The base of a washed-down robot has a terminal box with one square opening. This part shuts it and carries the circuit board behind it, so that board and cover come out together.

- Opening: 122 × 122 mm, in a machined land about 170 mm square. All positions are from its centre.
- Twelve M5 threads in the land: three along each side, 70.5 mm out, at −23.5, 23.5 and 70.5 mm, the pattern turning by 90° from side to side.
- A rubber gasket 1.5 mm thick lies between.
- Board: 112 × 112 mm, on six clinch standoffs at x = ±51 and y = −51, 0 and 51. Their shanks need holes of 4.2 mm.
- Pressure inside: up to 0.2 bar. Outside: water jets and grit.
- 300 a year.

At 0.2 bar the air pushes on the opening with 0.02 N/mm² × 122² = 300 N, or 25 N a screw. Strength is no issue. What matters is that the sheet stays flat between screws and keeps the gasket pressed. With the screws 47 mm apart, 3 mm of S235 is stiff enough.

I laser-cut a plain square of 160 mm with 10 mm corners. It stays inside the land and covers the gasket, with 19 mm of overlap round the opening. The screw holes are 5.5 mm, cut in the same pass.

The six holes for the standoffs are different: a clinched shank needs a round hole of the right size, so these are reamed to 4.2 mm after cutting. They lie 10 mm inside the opening's edge, so the board passes through with the cover. But they also go right through the sheet. The board's M3 screws are set with thread locker, which seals the standoffs' bores; a clinched joint, though, is not tight against a water jet, and the cover would leak at these six places. So each shank is wetted with anaerobic retaining compound before it is pressed in. This cures in the joint and seals it, where a bead laid on from outside would stand in the jet. The sheet is deburred and painted against the wash water, with these six holes plugged: the compound needs bare metal, and the shanks need the full 4.2 mm.

The part in CadQuery (millimetres):

```python
"""Terminal cover."""

import cadquery as cq

CLEAR = {5: 5.5}


def grid(xs, ys):
    return [(x, y) for x in xs for y in ys]


COVER = 3
TERMINAL_COVER, CORNER = 160, 10
TERMINAL_SCREWS = [(x, y) for x, y in grid((-70.5, -23.5, 23.5, 70.5), (-70.5, -23.5, 23.5, 70.5)) if max(abs(x), abs(y)) == 70.5]
BOARD_HOLES = grid((-51, 51), (-51, 0, 51))
STANDOFF_HOLE = 4.2  # clinch standoffs; kept free of paint; retaining compound seals the shanks

result = (
    cq.Workplane("XY")
    .rect(TERMINAL_COVER, TERMINAL_COVER)
    .extrude(COVER)
    .edges("|Z")
    .fillet(CORNER)
    .faces(">Z")
    .workplane(origin=(0, 0, COVER))
    .pushPoints(TERMINAL_SCREWS)
    .hole(CLEAR[5])
    .faces(">Z")
    .workplane(origin=(0, 0, COVER))
    .pushPoints(BOARD_HOLES)
    .hole(STANDOFF_HOLE)
)
```
